- One of two long members that join the front beam of a 1.6 t mobile robot to its rear castors.
- Datum: the front end, which is welded square to the beam's rear plate. Heights are above the floor.
- On top, at 550: the arm's seat plate from 0 to 300, the rear deck from 790 to 1,840.
- Underneath, at 390: the castor plate from 1,465 to 1,685. The left member also carries a blower shelf from 270 to 470.
- Cross members, 440 long, fit between the two, centred at 260, 920 and 1,800. An outrigger meets the left one's outer side at 1,120.
- Loads on each: 4 kN upward from the castors, and half of the arm's 5,850 N m peak moment.
- Length available: 1,900. Quantity: 300 a year.

Plates weld on above and below, 160 mm apart, so a rectangular tube of that height meets both without packers. I take 160 × 80 × 6 in S355, set upright. The closed section also resists twist when the arm swings sideways.

Taking all the castor load at the front end as the worst case, the moment is 4 kN × 1.575 m + 2.9 kN m = 9.2 kN m. With a section modulus of about 104,000 mm³ that makes roughly 90 MPa, a quarter of the yield strength, which leaves room for welds and for bumps on the dock plate.

The tube is sawn square at 1,850 mm and has no holes. Plates and cross members are welded to its flat outside, so left and right are the same piece.

The model, in build123d:

```python
"""Spine tube. The origin is the middle of its front end, 470 above the floor; Y runs to the rear, Z up."""

import math
from functools import cache
from build123d import *

LEAD = 0.8                                   # lead-in chamfer of seats
BEAM_REAR = -20
TUBE_H = 160
TUBE_W = 80
TUBE_WALL = 6
TAIL = 1830
WAY = {"X": Vector(1, 0, 0), "Y": Vector(0, 1, 0), "Z": Vector(0, 0, 1)}


def point(axis, level, at=(0, 0)):
    """The point at that level of an axis; at gives the other two coordinates in the order x, y, z."""
    return Vector(*at[:"XYZ".index(axis)], level, *at["XYZ".index(axis):])


def facing(side, level, at=(0, 0)):
    """A frame at that point whose z looks toward a side such as "-Y"."""
    return Plane(point(side[1], level, at), WAY["Y" if side[1] == "X" else "X"], WAY[side[1]] * (1 if side[0] == "+" else -1)).location


PITCH = {3: 0.5, 4: 0.7, 5: 0.8, 6: 1, 8: 1.25, 10: 1.5, 12: 1.75, 14: 2, 16: 2, 18: 1.5, 20: 2.5}          # M18 is a fine thread
CORE = {3: 2.5, 4: 3.3, 5: 4.2, 6: 5, 8: 6.8, 10: 8.5, 12: 10.2, 14: 12, 16: 14, 18: 16.5, 20: 17.5}


def outline(points):
    """A face from corners (u, v), or (u, v, radius) where the corner is rounded."""
    path = []
    for before, corner, after in zip(points[-1:] + points[:-1], points, points[1:] + points[:1]):
        p = Vector(corner[:2])
        a, b = (Vector(before[:2]) - p).normalized(), (Vector(after[:2]) - p).normalized()
        if len(corner) > 2 and corner[2]:
            half = math.radians(a.get_angle(b)) / 2
            run = corner[2] / math.tan(half)
            path.append((p + a * run, p + (a + b).normalized() * corner[2] * (1 / math.sin(half) - 1), p + b * run))
        else:
            path.append((p,))
    edges = []
    for here, following in zip(path, path[1:] + path[:1]):
        if len(here) == 3:
            edges.append(Edge.make_three_point_arc(*here))
        if (here[-1] - following[0]).length > 1e-6:
            edges.append(Edge.make_line(here[-1], following[0]))
    return Face(Wire(edges))


def rect(u0, u1, v0, v1, r=0):
    return outline([(u0, v0, r), (u1, v0, r), (u1, v1, r), (u0, v1, r)])


def across(axis, level, face):
    """An outline laid across an axis at that level."""
    return facing({"X": "+X", "Y": "-Y", "Z": "+Z"}[axis], level) * face


def slab(axis, face, a, b, mode=Mode.ADD):
    """Extrudes an outline, or a list of them, along an axis from a to b."""
    extrude([across(axis, a, f) for f in (face if isinstance(face, list) else [face])], amount=abs(b - a), dir=WAY[axis] * math.copysign(1, b - a), mode=mode)


def hole_solid(h):
    r = h.d / 2
    if h.kind == "tap":
        core, deep = CORE[h.d] / 2, h.depth + 2 * PITCH[h.d]
        profile = [(r, 0), (r, h.depth), (core, h.depth), (core, deep), (0, deep + core * math.tan(math.radians(20)))]
    elif h.kind == "seat":
        profile = [(r + LEAD, 0), (r, LEAD), (r, h.depth), (0, h.depth)]
    elif h.kind == "sink":
        profile = [(r, 0), (0, r)]
    elif h.kind in ("pin", "way"):
        profile = [(r, 0), (r, h.depth), (0, h.depth + r * math.tan(math.radians(31)))]
    else:
        profile = [(r, 0), (r, h.depth), (0, h.depth)]
    return Plane(h.at, z_dir=h.along) * Solid.revolve(Plane.XZ * outline([(0, 0)] + profile), 360, Axis.Z)


def drill(list_of_holes):
    for kind in dict.fromkeys(h.kind for h in list_of_holes):
        add([hole_solid(h) for h in list_of_holes if h.kind == kind], mode=Mode.SUBTRACT)


def box_tube(axis, w, h, wall, length, list_of_holes=()):
    with BuildPart() as p:
        slab(axis, rect(-w / 2, w / 2, -h / 2, h / 2, 2 * wall) - rect(wall - w / 2, w / 2 - wall, wall - h / 2, h / 2 - wall, wall), 0, length)
        drill(list_of_holes)
    return p.part


SPINE_L = TAIL - BEAM_REAR


@cache
def make_spine_tube():
    return box_tube("Y", TUBE_W, TUBE_H, TUBE_WALL, SPINE_L)


result = make_spine_tube()
```
